A window cleaner's outdoor half needs a wiper that dries the glass behind a wet pad. 100,000 are wanted a year. Sizes are from the glass, at Z 0.

- It sits in a plastic channel, 150 mm long and open at both ends. The channel is 6 mm wide with its ceiling at Z 7 and R1.2 corners; its mouth is at Z 3.
- A 0.25 mm bead along each side narrows the mouth to 5.5 mm, up to Z 3.9. Three ridges, 0.5 mm high, cross the ceiling.
- A hard bar ahead of the wiper keeps the channel at this height.
- The tool always moves one way across the wiper, at 0.1 to 0.2 m/s. Pressure on the glass should be about 2 N in all, since more only adds drag.
- It must dry to within 5 mm of either end of the channel.
- Soapy water, sun, up to 50 °C.
- The user replaces it without tools.

The section is constant, so the blade is extruded in natural rubber of 60 Shore A and cut to 149.6 mm, just short of the channel at each end.

One trailing lip is enough, because the tool moves only one way. It is 0.8 mm thick and curves from 10° at its root to 35° at its edge, so it bends back without flipping. Drawn free, it reaches 0.8 mm past the glass. That bend should give the 2 N, to be confirmed by test.

The foot is 6.4 mm wide, 0.2 mm more a side than the channel, and its shoulders catch behind the beads. A void, 3.4 × 1.8 mm, lets it spring through the 5.5 mm mouth, and a tapered nose leads it in. The lip stands off centre, which leaves a flat ahead of it to press on. To change the blade, the user pulls it out by the end of the lip.

CAD program (CadQuery, mm):

```python
"""Outer blade."""

import math
import cadquery as cq

LENGTH = 150
DRAFT = 1
CHANNEL_W = 6
CHANNEL_Z = 7
CHANNEL_R = 1.2
BEAD, BEAD_Z, BEAD_RAMP = 0.25, 3.9, 0.4  # a bead along each side of the channel's mouth catches the foot's shoulder
SQUEEZE, FOOT_Z, VOID_W, VOID_H = 0.2, 2.8, 3.4, 1.8  # the foot is drawn free, this much wider a side than its channel
WIPER_Y, WIPER_T, ROOT_LEAN, TIP_LEAN = 1, 0.8, 10, 35
BITE = 0.8  # the lip is drawn free, this far past the wiping face; bent back by the glass, it presses with 2 N
OUTER_BLADE_L = LENGTH - 0.4


def lean(height, angle=DRAFT):
    return height * math.tan(math.radians(angle))


def blade(length):
    """The foot's nose leads in, and its void lets it spring past the beads. It is pressed home on the flat ahead of the lip, and pulled out by the lip's end."""
    wide, neck, nose = CHANNEL_W / 2 + SQUEEZE, CHANNEL_W / 2 - BEAD, CHANNEL_W / 2 - CHANNEL_R
    side = [(neck, FOOT_Z), (neck, BEAD_Z), (wide, BEAD_Z + BEAD_RAMP), (wide, CHANNEL_Z - 2), (nose, CHANNEL_Z)]
    foot = (
        cq.Workplane("YZ")
        .polyline(side + [(-y, z) for y, z in reversed(side)])
        .close()
        .moveTo(0, (FOOT_Z + CHANNEL_Z) / 2)
        .slot2D(VOID_W, VOID_H)
        .extrude(length / 2, both=True)
    )

    root = cq.Vector(WIPER_Y, FOOT_Z)
    edge = root + cq.Vector(lean(FOOT_Z + BITE, (ROOT_LEAN + TIP_LEAN) / 2), -FOOT_Z - BITE)
    tip = math.radians(TIP_LEAN)
    back, heel = edge + cq.Vector(WIPER_T * math.cos(tip), WIPER_T * math.sin(tip)), root + cq.Vector(WIPER_T, 0)
    tangent = cq.Vector(lean(1, ROOT_LEAN), -1)
    lip = (
        cq.Sketch()
        .edge(cq.Edge.makeTangentArc(root, tangent, edge))
        .segment(edge, back)
        .edge(cq.Edge.makeTangentArc(heel, tangent, back))
        .segment(heel, root)
        .assemble()
    )
    return foot.union(cq.Workplane("YZ").placeSketch(lip).extrude(length / 2, both=True))


result = blade(OUTER_BLADE_L)
```
